A sorting machine collects battery cells in eleven removable bins, side by side at a pitch of 70 mm. Each has two of these walls, with a clear lane of 66.2 mm between them.

Datum: the bin's lower front corner, on the table.
- Bin length: 357 mm. Sensor tips hang 100 mm above the table near the rear.
- The floor plate is 3 mm thick. Its top starts 3 mm back and 3 mm up and rises rearward at 4.5 degrees. Its tabs, 20 mm long, are centred 45, 135, 225 and 315 mm along it and reach through the wall.
- A 1.5 mm locating strip lies on the table. It crosses under the wall from 62 to 78 mm and from 341 mm to the rear end. Between these it has a 4 mm slot for two neighbouring walls.
- The bin must stay put in use, yet come out forward when its front is lifted.
- Cells roll along the wall, 19 at most, 47 g each.

1,320 a year.

Pitch less lane leaves 3.8 mm for two walls and the gap between bins. Walls of 1.5 mm leave a gap of 0.8 mm. Acetal lets the cells' ends slide past, and laser-cut sheet needs no mould, which 1,320 flat walls a year would hardly repay.

The floor's tabs stand in slots of 20.2 x 3.2 mm, 0.1 mm clear all round. They are welded from outside, so the lane stays smooth.

Two notches, 2 mm high, clear the 1.5 mm strip. The foot between them drops into the strip's slot and starts at 78.5 mm, only 0.5 mm behind the front crossing, so the bin cannot be pulled forward by accident. Lifting the front frees it. The rear notch has a sloping end, on which the bin rides up over the front crossing when it is pushed back in.

The wall is 73 mm high in front and rises in a curve to 94 mm at the rear, 6 mm under the sensors.

The part in CadQuery (millimetres):

```python
"""Bin side."""

import cadquery as cq

THIN = 1.5
BIN_Y0 = -42
BIN_Y1 = 315
BIN_H = 73
BIN_REAR_H = 94
BIN_SIDE_T = 1.5
BIN_T = 3
BIN_RISE_YS = (165, 245)
BIN_SLOPE = 4.5
BIN_TAB, BIN_TAB_VS = 20, [45 + 90 * k for k in range(4)]
LOCATOR_Y = 20
BRIDGE = 16

length, hook, low, high = (y - BIN_Y0 for y in (BIN_Y1, LOCATOR_Y, *BIN_RISE_YS))

side = (
    cq.Workplane("YZ")
    .moveTo(high, BIN_REAR_H)
    .lineTo(length, BIN_REAR_H)
    .lineTo(length, THIN + 0.5)
    .lineTo(length - BRIDGE, THIN + 0.5)
    .lineTo(length - BRIDGE - 4, 0)
    .lineTo(hook + BRIDGE + 0.5, 0)
    .lineTo(hook + BRIDGE + 0.5, THIN + 0.5)
    .lineTo(hook - 3, THIN + 0.5)
    .lineTo(hook - 3, 0)
    .lineTo(0, 0)
    .lineTo(0, BIN_H)
    .lineTo(low, BIN_H)
    .tangentArcPoint((high, BIN_REAR_H), relative=False)
    .close()
    .extrude(BIN_SIDE_T / 2, both=True)
)

tab_slots = (
    cq.Workplane("YZ", origin=(0, BIN_T, BIN_T))
    .transformed(rotate=(0, 0, BIN_SLOPE))
    .pushPoints([(v, -BIN_T / 2) for v in BIN_TAB_VS])
    .rect(BIN_TAB + 0.2, BIN_T + 0.2)
    .extrude(BIN_SIDE_T, both=True)
)

result = side.cut(tab_slots)
```
